- This is the back of a cable duct on a robot's turret. It leads the cables from the turret to the arm's shoulder axis and carries their clamp and a cast cover.
- Datum: midway between two M10 threads, 40 mm apart and level, in the turret's beam; x forward, z up.
- Cables enter at (8, 49) through a 48 mm grommet, and leave into the arm at (184, 220) through a 70 mm grommet.
- Cable clamp at (124, 160), on a run that climbs at 45 degrees; two M6 screws, 52 mm apart across the run.
- Cover: seven M6 screws from outside.
- Quantity: 400 a year.
- Behind the plate the arm turns. Its screw heads pass 2 mm from the beam's face, so apart from the two grommets nothing may stand out there.
- Weight to carry: about 4 kg with cover and cables.

The back must stay flush because the arm's screw heads pass so close. That rules out nuts, ribs and folded flanges behind it, and a plain flat plate is enough. I take 5052 aluminium, laser-cut, then drilled and tapped in a jig and painted.

It hangs from the beam by two M10 screws alone, with its upper edge 286 mm above them. The weight is small: 4 kg at, say, 110 mm gives 4.3 N m, or about 110 N on each screw over their 40 mm spacing. A thickness of 10 mm keeps the long plate stiff and gives the nine M6 threads, seven for the cover and two for the clamp, more than one and a half diameters.

The outline wraps the cable run: a foot 94 mm wide at the beam, and a lobe of 66 mm radius round the arm's inlet, which leaves 31 mm of plate round the 70 mm hole. One side is hollowed where no cable runs.

The part in build123d (millimetres):

```python
"""Duct plate. The brief's datum lies at x -34, y 251, z 345, on the beam's face; y points away from the arm, to the cover."""

import math
from typing import NamedTuple
from build123d import *

PITCH = {3: 0.5, 4: 0.7, 5: 0.8, 6: 1, 8: 1.25, 10: 1.5, 12: 1.75, 16: 2, 20: 2.5}
CLEARANCE = {3: 3.4, 4: 4.5, 5: 5.5, 6: 6.6, 8: 9, 10: 11, 12: 13.5, 16: 17.5, 20: 22}
HEAD = {3: 5.5, 4: 7, 5: 8.5, 6: 10, 8: 13, 10: 16, 12: 18, 16: 24, 20: 30}  # ISO 4762
PIN_COLLAR = 1
LEAD = 0.5
END_FLOAT = 0.3
MIDDLE = (0, 0)


class Facing(NamedTuple):
    """A face that is cut right across the piece."""
    name: str
    side: str
    level: float
    frame: Location = Location()


class Bore(NamedTuple):
    """A round recess. One with a mouth is an H7 seat with a lead-in there."""
    name: str
    side: str
    d: float
    level: float
    mouth: float | None = None
    centre: tuple = MIDDLE
    frame: Location = Location()


class Spigot(NamedTuple):
    """A pilot that is left standing on a round flange."""
    name: str
    side: str
    d: float
    level: float
    mouth: float
    flange: float
    frame: Location = Location()


class Pocket(NamedTuple):
    name: str
    side: str
    circles: list
    level: float
    frame: Location = Location()


class Holes(NamedTuple):
    """Kinds: drilled, reamed, flat (counterbore), tapped (through), blind (tapped)."""
    kind: str
    side: str
    level: float
    spots: list
    d: float
    depth: float
    frame: Location = Location()
    fine: float = 0

    @property
    def pitch(self):
        return self.fine or PITCH.get(self.d, 0)

    def mate(self):
        """The same holes in the piece across the joint."""
        return self._replace(side=opposite(self.side))

    def collar_rooms(self, skip=0):
        """Recesses for the collars of the pins; a plain dowel's hole is skipped."""
        return self._replace(kind="flat", spots=self.spots[skip:], d=self.d + 3 * PIN_COLLAR, depth=PIN_COLLAR + END_FLOAT)


class Bolts(NamedTuple):
    """Cap screws whose heads bear at seat and look to side; their thread begins grip further on."""
    side: str
    seat: float
    spots: list
    size: int
    length: int
    grip: float
    frame: Location = Location()

    def level(self, depth):
        return self.seat - sign(self.side) * depth

    def clear(self):
        return Holes("drilled", self.side, self.seat, self.spots, CLEARANCE[self.size], self.grip, self.frame)

    def from_joint(self):
        return self.clear()._replace(side=opposite(self.side), level=self.level(self.grip))

    def sunk(self, depth, d=None):
        """Counterbores, and their holes drilled from the joint face."""
        d = d or HEAD[self.size] + (1 if self.size < 8 else 2)
        return [Holes("flat", self.side, self.level(-depth), self.spots, d, depth, self.frame), self.from_joint()]

    def blind(self):
        depth = math.ceil(self.length - self.grip + 2 * PITCH[self.size])
        return Holes("blind", self.side, self.level(self.grip), self.spots, self.size, depth, self.frame)

    def tapped(self, wall):
        return self.blind()._replace(kind="tapped", depth=wall)

    def moved(self, u, v):
        return self._replace(spots=[(a + u, b + v) for a, b in self.spots])


def sign(side):
    return 1 if side[0] == "+" else -1


def opposite(side):
    return ("-" if side[0] == "+" else "+") + side[1]


def polar(radius, angle, centre=MIDDLE):
    return centre[0] + radius * math.cos(math.radians(angle)), centre[1] + radius * math.sin(math.radians(angle))


def circle_of(count, d, first=0, centre=MIDDLE):
    return [polar(d / 2, first + 360 * k / count, centre) for k in range(count)]


def grid(us, vs):
    return [(u, v) for u in us for v in vs]


def rounded(corners):
    """The outline of a polygon whose corners (u, v, radius) are rounded."""
    circles = []
    for before, (u, v, r), after in zip(corners[-1:] + corners, corners, corners[1:] + corners):
        back, on = (Vector(p[0] - u, p[1] - v).normalized() for p in (before, after))
        centre = Vector(u, v) + (back + on) * (r / abs(on.cross(back).Z))
        circles.append((centre.X, centre.Y, math.copysign(r, on.cross(back).Z)))
    return circles


def box(u0, u1, v0, v1, r):
    return rounded([(u0, v0, r), (u1, v0, r), (u1, v1, r), (u0, v1, r)])


def square(size, r, centre=MIDDLE):
    return box(centre[0] - size / 2, centre[0] + size / 2, centre[1] - size / 2, centre[1] + size / 2, r)


SHOULDER = (150, 565)
DUCT_FACE = 251
DUCT_PLATE = 10
DUCT_JOINT = DUCT_FACE + DUCT_PLATE
DUCT_BODY = [(-58, 348, 22), (-8, 348, 22), (*SHOULDER, 66), (-72, 462, -40), (-58, 398, 22)]
DUCT_INLET, DUCT_HOLE, ARM_HOLE = (-26, 394), 48, 70
DUCT_BOLTS = Bolts("+Y", DUCT_JOINT, grid((-54, -14), (345,)), 10, 25, DUCT_PLATE)
DUCT_COVER_BOLTS = Bolts("+Y", DUCT_JOINT + 41, [polar(57, a, SHOULDER) for a in (-35, 45, 125)] + [(90, 426), (22, 359), (36, 516), (-71, 400)],
                         6, 50, 41)
HARNESS_AT = (90, 505)
HARNESS_SLOPE = 45
HARNESS_SPAN = 52
DUCT_THREADS = [DUCT_COVER_BOLTS.tapped(DUCT_PLATE),
                Holes("tapped", "+Y", DUCT_JOINT, circle_of(2, HARNESS_SPAN, HARNESS_SLOPE + 90, HARNESS_AT), 6, DUCT_PLATE)]


def point(axis, level, spot=MIDDLE):
    u, v = spot
    return Vector({"X": (level, u, v), "Y": (u, level, v), "Z": (u, v, level)}[axis[-1]])


def way(side):
    return point(side, sign(side))


def plane(axis, level):
    return {"X": Plane.YZ.offset(level), "Y": Plane.XZ.offset(-level), "Z": Plane.XY.offset(level)}[axis[-1]]


def facing(side, level, spot=MIDDLE):
    """A place on a face, with its z pointing to side."""
    return Plane(point(side, level, spot), plane(side, 0).x_dir, way(side)).location


def outline(circles, inset=0, on=Plane.XY):
    """The sketch that arcs and tangents round the circles enclose."""
    circles = [(u, v, r - inset) for u, v, r in circles]
    with BuildSketch(on) as sketch:
        if len(circles) == 1:
            with Locations(circles[0][:2]):
                Circle(circles[0][2])
        else:
            pairs = list(zip(circles, circles[1:] + circles))
            normals = [math.degrees(math.atan2(b[1] - a[1], b[0] - a[0]) - math.acos((a[2] - b[2]) / math.dist(a[:2], b[:2])))
                       for a, b in pairs]
            with BuildLine():
                for (a, b), arrive, leave in zip(pairs, normals[-1:] + normals, normals):
                    turn = (leave - arrive) % 360 - (360 if a[2] < 0 else 0)
                    if a[2]:
                        ThreePointArc(*(polar(a[2], arrive + turn * share, a) for share in (0, 0.5, 1)))
                    Line(polar(a[2], leave, a), polar(b[2], leave, b))
            make_face()
    return sketch.sketch


def prism(axis, circles, start, end, inset=0):
    with BuildPart() as part:
        extrude(outline(circles, inset, plane(axis, start)), abs(end - start), dir=point(axis, end - start).normalized())
    return part.part


def spun(axis, circles, centre=MIDDLE):
    """A body of revolution, from its outline in (radius, level)."""
    with BuildPart() as part:
        revolve(outline(circles, on=Plane.XZ), Axis.Z)
    return facing("+" + axis, 0, centre) * part.part


def revolved(corners):
    return spun("Z", [(r, level, 0) for r, level in corners])


def drilled_depth(holes):
    """How deep the full diameter of the drill goes before a tap or reamer."""
    return holes.depth + {"blind": 2 * holes.pitch, "reamed": 1}.get(holes.kind, 0)


def drill_size(holes):
    return holes.d - {"blind": holes.pitch, "tapped": holes.pitch, "reamed": 0.2}.get(holes.kind, 0)


def removed(cut):
    """The solids that a machined feature takes away."""
    far = 400
    if isinstance(cut, Holes):
        r, core, deep = cut.d / 2, drill_size(cut) / 2, drilled_depth(cut)
        tip = [(0, -cut.depth)]
        if deep > cut.depth:
            tip = [(0, -deep - core * math.tan(math.radians(20))), (core, -deep), (core, -cut.depth)]
        hole = revolved([*tip, (r, -cut.depth), (r, 0), (0, 0)])
        return [cut.frame * facing(cut.side, cut.level, spot) * hole for spot in cut.spots]
    if isinstance(cut, (Facing, Pocket)):
        circles = square(5000, 0) if isinstance(cut, Facing) else cut.circles
        return [cut.frame * prism(cut.side, circles, cut.level, cut.level + sign(cut.side) * far)]
    r = cut.d / 2
    if isinstance(cut, Spigot):
        high = abs(cut.mouth - cut.level)
        ring = [(r, 0), (cut.flange / 2, 0), (cut.flange / 2, high), (r - LEAD, high), (r, high - LEAD)]
        return [cut.frame * facing(cut.side, cut.level) * revolved(ring)]
    wall = [(r, far)]
    if cut.mouth is not None:
        high = abs(cut.mouth - cut.level)
        wall = [(r, high - LEAD), (r + LEAD, high), (r + LEAD, far)]
    return [facing(cut.side, cut.level, cut.centre) * revolved([(0, 0), (r, 0), *wall, (0, far)])]


def machine(*cuts):
    """Cuts faces, seats, pockets and holes into the part that is being built."""
    for cut in cuts:
        add(removed(cut), mode=Mode.SUBTRACT, clean=False)


with BuildPart() as part:
    extrude(outline(DUCT_BODY, on=plane("Y", DUCT_JOINT)), DUCT_PLATE)
    machine(Bore("arm inlet", "+Y", ARM_HOLE, DUCT_FACE, None, SHOULDER), Bore("turret inlet", "+Y", DUCT_HOLE, DUCT_FACE, None, DUCT_INLET),
            DUCT_BOLTS.clear(), *DUCT_THREADS)

result = part.part
```
